A lathe chuck's top jaw is clamped to its sliding jaw by two M12 bolts, 30 mm apart and tightened to about 33 kN each, and this nut takes both and keeps the top jaw from shifting sideways. Heights are from the underside of the T-slot's shoulders: the slot's chamber is 24 mm wide and 10.5 mm deep below them, its mouth is 16 mm wide, the top jaw's tooth tips lie 10.5 mm above them with a 16 mm wide groove 5 mm deep, and the bolts end 4.5 mm below. Along the slot, which ends inward in a half-round centred 59 mm from the open outer end, the nut's middle sits 43.5 mm from that outer end and must be able to move to 25.5 mm without sticking out; 1,200 a year, in chips and coolant.

The outermost setting fixes the length: 25.5 mm from middle to slot end allows a 50 mm nut with 0.5 mm to spare.

The flange is 22.5 mm wide and 8.5 mm thick, which leaves 2 mm below it for dirt. It bears on about 260 mm² of shoulder: 66 kN / 260 mm² = 254 MPa. Mild steel would yield there, so I mill it from quenched and tempered 42CrMo4 bar.

The tongue is 15.95 mm wide and rises 13 mm, so it enters the top jaw's groove by 2.5 mm and locates it. Threads run through the full 21.5 mm, and 17.5 mm of each bolt lies inside. Flange corners of 10 mm radius and a round-ended tongue suit the slot's half-round end.

CAD program (CadQuery, mm):

```python
"""T-nut. Origin: middle, level with the shoulders."""

import cadquery as cq

NUT_PLAY = 0.05
EDGE = 0.5  # chamfer at the upper mouths of the holes
SLOT_W, BOLT_PITCH = 16, 30
BOLT_M = 12
NUT_L, NUT_H, NUT_FLANGE_W, NUT_FLANGE_T, NUT_CHAMFER = 50, 21.5, 22.5, 8.5, 1
NUT_CORNER = 10

nut = (
    cq.Workplane("XY")
    .rect(NUT_L, NUT_FLANGE_W)
    .extrude(-NUT_FLANGE_T)
    .edges("|Z")
    .fillet(NUT_CORNER)
    .faces("<Z")
    .edges()
    .chamfer(NUT_CHAMFER)
    .faces(">Z")
    .workplane(origin=(0, 0, 0))
    .slot2D(BOLT_PITCH + SLOT_W - NUT_PLAY, SLOT_W - NUT_PLAY)
    .extrude(NUT_H - NUT_FLANGE_T)
    .faces(">Z")
    .workplane(origin=(0, 0, 0))
    .rarray(BOLT_PITCH, 1, 2, 1)
    .cskHole(BOLT_M, BOLT_M + 2 * EDGE, 90)
)

result = nut
```
